The drone lands on two skids of 16 mm aluminium tube, each 444 mm long. Near each end we want a soft piece that meets the ground first, quietens the landing and keeps the tube from being scratched.

Measured from the skid's middle, a plastic tee grips the tube and ends at 129 mm. The tube ends at 222 mm, where a plug with a 22 mm flange closes it. The soft piece goes between the two. The tee is 22 mm across and must hang clear of level ground when the aircraft is parked.

Parked with a full tank, each of the four pieces carries about 61 N. A bad landing can put 370 N on one. Expect mud, stubble and chemicals. They wear out, so crews must be able to replace one themselves. 400 a year, plus spares.

This is a wearing part that must be soft and easy to replace, so I take extruded foam tube and cut it to length. No tool is needed. The skid's plug is glued in, so a spare is slit lengthwise to go round the tube.

Its bore is 16 mm, the skid's own size, so it sits snugly for gluing. The outside is 28 mm, which gives 6 mm of foam and puts the ground 3 mm below both the tee and the plug's flange. The foam must be firm enough not to lose those 3 mm under 61 N; that has to be tried on the chosen grade. In a bad landing it may squash further, and then the tee and the plug share the load.

The length is 92 mm, which nearly fills the 93 mm between tee and tube end. That spreads the load as far as the space allows and leaves only 1 mm of bare tube there.

The part in CadQuery (millimetres):

```python
"""Skid sleeve. z runs along the skid, from the sleeve's inner end, 130 mm from the skid's middle."""

import cadquery as cq

TUBE_D = 16
SLEEVE_D = 28
SLEEVE_L = 92

result = cq.Workplane("XY").circle(SLEEVE_D / 2).circle(TUBE_D / 2).extrude(SLEEVE_L)
```
